The propeller hub of a submarine turns on two ball bearings in open sea water, and behind the rear one a wave spring needs a fixed face to push against. On the fixed spindle, a 25 mm journal ends in a shoulder, followed by a 3 mm wide relief groove and an M20 x 1.5 thread with a locking nut; the spring measures 25.5 by 33 mm, is 1.5 mm high when fitted and pushes with 100 N, and the turning outer ring begins at 33.8 mm diameter. When the propeller pulls astern the spring goes flat at 0.5 mm and passes on a few hundred newtons; one part is needed a year.

The nut can't press on the spring directly, because tightening it would then set the spring's height. This collar is clamped between nut and journal shoulder, so its front face always stands at the shoulder and the spring keeps its 1.5 mm.

It is a plain ring, turned and bored from 316 stainless, since it lies in sea water. The bore is 20.1 mm, which slides over the M20 thread.

The outside is 34 mm. With 0.5 mm edge chamfers the flat face ends at 33 mm, exactly where the spring does. It overlaps the turning outer ring by a hair, but even the flattened spring keeps them 0.5 mm apart.

The 6 mm length bridges the 3 mm relief groove and carries the nut another 3 mm along, so that the nut sits on full thread. The loads are far too small to bend a ring of this section.

The part in build123d (millimetres):

```python
"""Bearing collar."""

from build123d import *

FIT = 0.1  # on the diameter of spigots and pilots
EASE = 0.5  # lead-in on turned corners
SPINDLE_THREAD = 20
BEARING_COLLAR_D = 34
BEARING_COLLAR_L = 6


def chain(points):
    """Lines through the points; a third number makes the way to that point an arc, anticlockwise if positive."""
    for a, b in zip(points, points[1:]):
        RadiusArc(a[:2], b[:2], -b[2]) if len(b) > 2 else Line(a[:2], b[:2])


def outline(points):
    with BuildSketch() as sketch:
        with BuildLine():
            chain([*points, points[0]])
        make_face()
    return sketch.sketch


def eased(points, size=EASE, sharp=()):
    """An anticlockwise turned profile with a lead-in on each square outer corner."""
    out = []
    for a, b, c in zip(points[-1:] + points, points, points[1:] + points[:1]):
        u, v = ((Vector(q[:2]) - Vector(p[:2])).normalized() for p, q in ((a, b), (b, c)))
        if b[0] > 0 and b not in sharp and len(b) == len(c) == 2 and u.cross(v).Z > 0.999:
            out += [(b[0] - size * u.X, b[1] - size * u.Y), (b[0] + size * v.X, b[1] + size * v.Y)]
        else:
            out.append(b)
    return out


def turn(profile):
    revolve(Plane.XZ * outline(profile), Axis.Z)


def bearing_collar_profile():
    bore = (SPINDLE_THREAD + FIT) / 2
    return eased([(bore, 0), (BEARING_COLLAR_D / 2, 0), (BEARING_COLLAR_D / 2, BEARING_COLLAR_L), (bore, BEARING_COLLAR_L)])


# The nut clamps it on the journal's end. Both inner rings slide on the journal: the front one takes the thrust to the spindle's shoulder,
# the rear one floats against the wave spring, which goes flat after 1 mm when the propeller pulls astern
with BuildPart() as collar:
    turn(bearing_collar_profile())

result = collar.part
```
